Job: the ankle drive of a walking leg pushes and pulls on the foot through this piece, which stands on top of the foot's beam.

Datum is the beam's top face. The drive's 8 mm pin crosses 14 mm above it, in a bronze bush of 10 mm outside diameter and 11.8 mm length that you have to hold. The drive ends in a clevis with a 12 mm slot, closed 14 mm from the pin; its cheeks are rounded to 10 mm. Under your piece the beam is an aluminium web, 5 mm thick and open from below, so tools reach it from there.

The peak force is 1,580 N either way, and its line leans up to 29° from upright as the ankle moves. Two a year, one for each foot.

The leaning force sets the foot's length. At 29° it is 1,380 N upright and 770 N lengthwise, and the latter tips the lever with 770 x 14 = 10.8 N m. Two M4 screws, 22 mm apart, come up through the beam's web; the worse one takes 1,380 / 2 + 10,800 / 22 = 1.2 kN, about 135 MPa in its thread.

The lever is laser cut from 10 mm 6061-T6, so the 11.8 mm bush stands out on both sides and the clevis rubs on bronze. A 10 mm radius round the pin stays inside the clevis's 14 mm throat. Straight flanks run down from it to a base 44 mm long.

The M4 threads are blind, 8.5 mm deep from the base, and lie outside the bush's seat with nearly 5 mm of metal between. The 10 mm seat is reamed for the press fit.

The model, in FreeCAD:

```python
"""Foot lever. Its two countersunk screws line it up with the beam.
It lies on its side, with the pin's axis as Z; the beam's top face is at y = -14."""

import math
import FreeCAD as App
import Part
from FreeCAD import Vector

ANKLE_PIN = (-60, 60)  # from the floor under the ankle
PITCH = {3: 0.5, 4: 0.7, 5: 0.8, 8: 1.25}
LEAD_IN = 0.3
LEVER_T = 10
LEVER_R = 10
BUSH_D = 10
BEAM_TOP = 46
FOOT_LEVER_L, FOOT_LEVER_LAND, FOOT_LEVER_PITCH = 44, 5, 22


def drill_point(d):
    return d / 2 / math.tan(math.radians(59))


def blind_tap(d, depth):
    """A tapped hole down from z = 0, with its core hole three pitches deeper."""
    core, floor = (d - PITCH[d]) / 2, -depth - 3 * PITCH[d]
    thread = Part.makeCylinder(d / 2, depth, Vector(0, 0, -depth))
    core_hole = Part.makeCylinder(core, -depth - floor, Vector(0, 0, floor))
    point = Part.makeCone(core, 0, drill_point(2 * core), Vector(0, 0, floor), Vector(0, 0, -1))
    return thread.multiFuse([core_hole, point])


def reamed(d, z0, z1):
    """A reamed hole with a lead-in at each mouth."""
    r = d / 2
    bore = Part.makeCylinder(r, z1 - z0, Vector(0, 0, z0))
    lower = Part.makeCone(r + LEAD_IN, r, LEAD_IN, Vector(0, 0, z0))
    upper = Part.makeCone(r, r + LEAD_IN, LEAD_IN, Vector(0, 0, z1 - LEAD_IN))
    return bore.multiFuse([lower, upper])


LEVER_HOLES = [(0, ANKLE_PIN[0] + side * FOOT_LEVER_PITCH / 2) for side in (-1, 1)]
FOOT_LEVER_H, FOOT_LEVER_TAP = ANKLE_PIN[1] - BEAM_TOP, 8.5


def foot_lever_outline():
    """The taut outline round the foot's four corners and the round end at the pin."""
    half, land = FOOT_LEVER_L / 2, FOOT_LEVER_LAND - FOOT_LEVER_H
    out = math.atan2(land, half) + math.acos(LEVER_R / math.hypot(half, land))
    x, y = LEVER_R * math.cos(out), LEVER_R * math.sin(out)
    sides = Part.makePolygon([
        Vector(-x, y, 0),
        Vector(-half, land, 0),
        Vector(-half, -FOOT_LEVER_H, 0),
        Vector(half, -FOOT_LEVER_H, 0),
        Vector(half, land, 0),
        Vector(x, y, 0),
    ])
    arc = Part.Arc(Vector(x, y, 0), Vector(0, LEVER_R, 0), Vector(-x, y, 0)).toShape()
    return Part.Face(Part.Wire(sides.Edges + [arc]))


part = foot_lever_outline().extrude(Vector(0, 0, LEVER_T))
part = part.cut(reamed(BUSH_D, 0, LEVER_T))
for _, y in LEVER_HOLES:
    tap = blind_tap(4, FOOT_LEVER_TAP)
    tap.Placement = App.Placement(
        Vector(y - ANKLE_PIN[0], -FOOT_LEVER_H, LEVER_T / 2),
        App.Rotation(Vector(1, 0, 0), 90),
    )
    part = part.cut(tap)

result = part
Part.show(result)
```
